In this air-blast switch a copper tube slides down over a fixed piston and pumps the air that blows out the arc. Design that piston, without its seal and valve disc. z = 0 is the top end of the stem it stands on.

- Stem: 12 diameter, on the tube's axis, from below. It is glued into the piston, which the seal drags upward as the tube rises.
- Tube: bore 30, stroke 210, an estimated 4.6 m/s at most. It is guided elsewhere. Its bore must not be scored.
- Seal: O-ring 24.7 x 3, squeezed by about a ninth.
- Valve: silicone disc 25 x 1 with a 5 mm bore on top, under an M3 x 8 screw and a 7 mm washer. It lets air in as the tube rises and shuts under the blast. The middle must be clamped without flattening the disc.
- The tube's inner spider has a 6.5 hole in its middle. It rests at z = 18 and dips to 11 in the blow.
- Pressure: 0.4 bar estimated, so 0.04 N/mm² x 707 mm² = 28 N.

3,600 a year, 1,000 operations each.

With only 28 N of air pressure on it, the piston is shaped by its seal and its valve. It is turned from phenolic laminate, which can touch the copper bore without scoring it. At 29.5 diameter it clears the bore by 0.25 all round, and the O-ring does the sealing.

The ring's groove has a floor of 24.7 and is 4 wide. That leaves 2.65 mm for a 3 mm cord, a squeeze of 0.35 or about a ninth.

From below, a socket 12.1 wide and 12 deep takes the stem. Above it, 8.8 mm remain for the M3 thread. Four 3 mm intake holes run the full length at a radius of 9.3, between socket and groove. The valve disc overlaps them by 1.7 at the outside, so the blast presses it shut.

A spigot, 5 in diameter and 0.8 high, stops the washer before it crushes the 1 mm disc: the squeeze is 0.2 and the rim stays free to lift. The crown lies at z = 8, so the dipping spider misses the washer, and the screw's head enters its hole.

CAD program (CadQuery, mm):

```python
"""Piston. Its intake holes fill the tube as the switch closes; the spigot limits the squeeze on the valve disc.

Here z = 0 is the piston's lower end, 12 below the top of the stem, from which the brief counts.
"""

import cadquery as cq

TUBE_BORE = 30
PISTON_LENGTH = 20
PISTON_GROOVE = (24.7, 8, 12)
VALVE_SPIGOT = (5, 0.8)
INTAKE_HOLE = 3
INTAKE_R = 9.3
STEM_D = 12
STEM_HEAD = 12

r, socket, top = TUBE_BORE / 2 - 0.25, STEM_D / 2 + 0.05, PISTON_LENGTH
groove, low, high = PISTON_GROOVE
spigot, rise = VALVE_SPIGOT
skirt = [(0, STEM_HEAD), (socket, STEM_HEAD), (socket, 0), (r, 0), (r, low), (groove / 2, low), (groove / 2, high), (r, high)]
crown = [(r, top - 1), (r - 1, top), (spigot / 2, top), (spigot / 2, top + rise), (0, top + rise)]
piston = (
    cq.Workplane("XZ")
    .polyline(skirt + crown)
    .close()
    .revolve(360, (0, 0), (0, 1))
    .copyWorkplane(cq.Workplane("XY"))
    .circle(3 / 2)
    .cutBlind(top + rise)  # M3
    .polarArray(INTAKE_R, 0, 360, 4)
    .circle(INTAKE_HOLE / 2)
    .cutBlind(top)
)

result = piston
```
